This part closes the right end of a laboratory tester's head, which sits on a box column. 300 a year.

Datum: x = 0 on the head's outer right face (inside is negative), y = 0 on the column's front, z = 0 on the column's top.

- The head's shell is one wrap of 1.52 mm painted steel, 2 mm inside radius. Its outside corners (y, z) are (198, 140), (198, 158), (-23, 158), (-61.3, 15), (-61.3, 0) and (1.9, 0). It ends flush with x = 0.
- The column offers M4 clearance holes from below at x = -16, y = 45 and 155.
- A rear cover lies on the plane y = 198, with an M4 screw at x = -16, z = 113.
- An M4 earth stud is needed at x = -16, y = 100.
- The outside shows no joint or screw and resists splashes.

The shell is painted steel and the joint must vanish, so this side is DC01 sheet of the same 1.52 mm, laser cut, bent, welded in and ground flush before powder coating. Its outline follows the inside of the wrap, with 2 mm corners to match the bends, so it drops into the shell and locates itself.

Two inward flanges, each 26 mm wide, meet the neighbours: one on the column's top, one on the plane of the rear cover. They put the screws 16 mm in from the outer face and leave 10 mm to the free edge. The screws come from below and behind, where nobody can hold a nut, so the flanges have 5.4 mm holes for pressed-in M4 nuts. A 4 mm hole takes the earth stud.

The flanges stop short of their common corner, so each bends without tearing the other. The rear one also ends 1.5 mm below the shell's lip.

Left open, these reliefs miss the need for a closed, splash-resistant outside. They leave three openings in the outer face: a notch 3 mm wide and 5 mm high in front of the lower flange, one of 5 x 5 mm at the rear lower corner, and a slot 1.5 mm high and 5 mm long under the lip. So pieces of steel bar, 3 x 5 and 5 x 5 mm, close the notches, and weld closes the slot. They go in when the side is welded into the shell, and are ground flush with it before coating; the rear bar is rounded like the bend above it. Each filling reaches 10 mm in from the outer face. The rear cover's edge lies at x = -7, so it overlaps the two rear fillings by 3 mm.

The model, in CadQuery:

```python
"""Head side right. Its outer face is x = 0."""

import math
import cadquery as cq

WIDTH = 430
DEPTH, SEAM_Z, TOP_Z = 198, 472, 630
COLUMN_T, COLUMN_R = 1.9, 3
FLANGE, FLANGE_X = 26, 199  # inward flanges and the line of their screws
FLANGE_HOLES = [(x, y) for x in (-FLANGE_X, FLANGE_X) for y in (45, 155)]
RELIEF = 1.5
FILLING = 10  # what closes the reliefs reaches this far in, behind the rear cover's edge
HEAD_T, HEAD_R, HEAD_H = 1.52, 2, TOP_Z - SEAM_Z
HEAD_FRONT, PANEL_LEAN, NOSE_H = -23, 15, 15
NOSE_Y = HEAD_FRONT - (HEAD_H - NOSE_H) * math.tan(math.radians(PANEL_LEAN))
HEAD_LIP = 18  # rear lip
COVER_HEAD = [(x, 585) for x in (-FLANGE_X, FLANGE_X)]
EARTH_Y = 100
CLINCH = {3: (4.2, 6.3, 1.5), 4: (5.4, 7.9, 2), 5: (6.4, 8.7, 2)}  # shank, body, height
Z = cq.Vector(0, 0, 1)


def outline(points, radii=()):
    """A closed outline; radii: (corner, radius) pairs."""
    sketch = cq.Sketch().polygon([*points, points[0]])
    for (x, y), radius in radii:
        sketch = sketch.reset().vertices(cq.selectors.NearestToPointSelector((x, y, 0))).fillet(radius)
    return sketch.reset()


def beside(points, t):
    """The line that runs t to the left of a polyline."""
    ways = [(cq.Vector(*b) - cq.Vector(*a)).normalized() for a, b in zip(points, points[1:])]
    lefts = [Z.cross(way) for way in (ways[0], *ways, ways[-1])]
    return [
        (cq.Vector(*p) + (a + b) * (t / (1 + a.dot(b)))).toTuple()[:2]
        for p, a, b in zip(points, lefts, lefts[1:])
    ]


def folded(points, t, r):
    """The section of a sheet bent to the left, its metal to the left of the points; r is the inside radius."""
    other = beside(points, t)
    radii = []
    for corner, inner_corner in zip(points[1:-1], other[1:-1]):
        radii += [(corner, r + t), (inner_corner, r)]
    return outline([*points, *other[::-1]], radii)


HEAD_LINE = [(DEPTH, HEAD_H - HEAD_LIP), (DEPTH, HEAD_H), (HEAD_FRONT, HEAD_H), (NOSE_Y, NOSE_H), (NOSE_Y, 0), (COLUMN_T, 0)]

inner, bend = beside(HEAD_LINE, HEAD_T), HEAD_T + HEAD_R
stop, front, top = bend + RELIEF, COLUMN_T + COLUMN_R, HEAD_H - HEAD_LIP - RELIEF

edge = [*inner, (COLUMN_T, stop), (DEPTH - stop, stop), (DEPTH - stop, HEAD_H - HEAD_LIP)]
side = (
    cq.Workplane("YZ")
    .placeSketch(outline(edge, [(corner, HEAD_R) for corner in inner[1:-1]]))
    .extrude(-HEAD_T)
)
bottom_flange = (
    cq.Workplane("XZ", origin=(0, front, 0))
    .placeSketch(folded([(-FLANGE, 0), (0, 0), (0, 2 * stop)], HEAD_T, HEAD_R))
    .extrude(-(DEPTH - stop - front))
)
rear_flange = (
    cq.Workplane("XY", origin=(0, 0, stop))
    .placeSketch(folded([(0, DEPTH - 2 * stop), (0, DEPTH), (-FLANGE, DEPTH)], HEAD_T, HEAD_R))
    .extrude(top - stop)
)

# The reliefs are closed after bending: a bar in front, a bar in the rear corner, and weld under the lip
front_bar = cq.Workplane("XY", origin=(-FILLING, COLUMN_T, 0)).box(FILLING, front - COLUMN_T, stop, centered=False)
rear_bar = (
    cq.Workplane("XY", origin=(-FILLING, DEPTH - stop, 0))
    .box(FILLING, stop, stop, centered=False)
    .edges("|Z and >X and >Y")
    .fillet(bend)
)
weld = (
    cq.Workplane("XY", origin=(0, 0, top))
    .placeSketch(folded([(0, DEPTH - stop), (0, DEPTH), (-FILLING, DEPTH)], HEAD_T, HEAD_R))
    .extrude(RELIEF)
)
side = side.union(bottom_flange).union(rear_flange).union(front_bar).union(rear_bar).union(weld)

flange_holes = (
    cq.Workplane("XY")
    .pushPoints([(x - WIDTH / 2, y) for x, y in FLANGE_HOLES if x > 0])
    .circle(CLINCH[4][0] / 2)
    .extrude(HEAD_T)
)
cover_holes = (
    cq.Workplane("XZ", origin=(0, DEPTH, 0))
    .pushPoints([(x - WIDTH / 2, z - SEAM_Z) for x, z in COVER_HEAD if x > 0])
    .circle(CLINCH[4][0] / 2)
    .extrude(HEAD_T)
)
earth_hole = cq.Workplane("XY").center(FLANGE_X - WIDTH / 2, EARTH_Y).circle(2).extrude(HEAD_T)

result = side.cut(flange_holes).cut(cover_holes).cut(earth_hole)
```
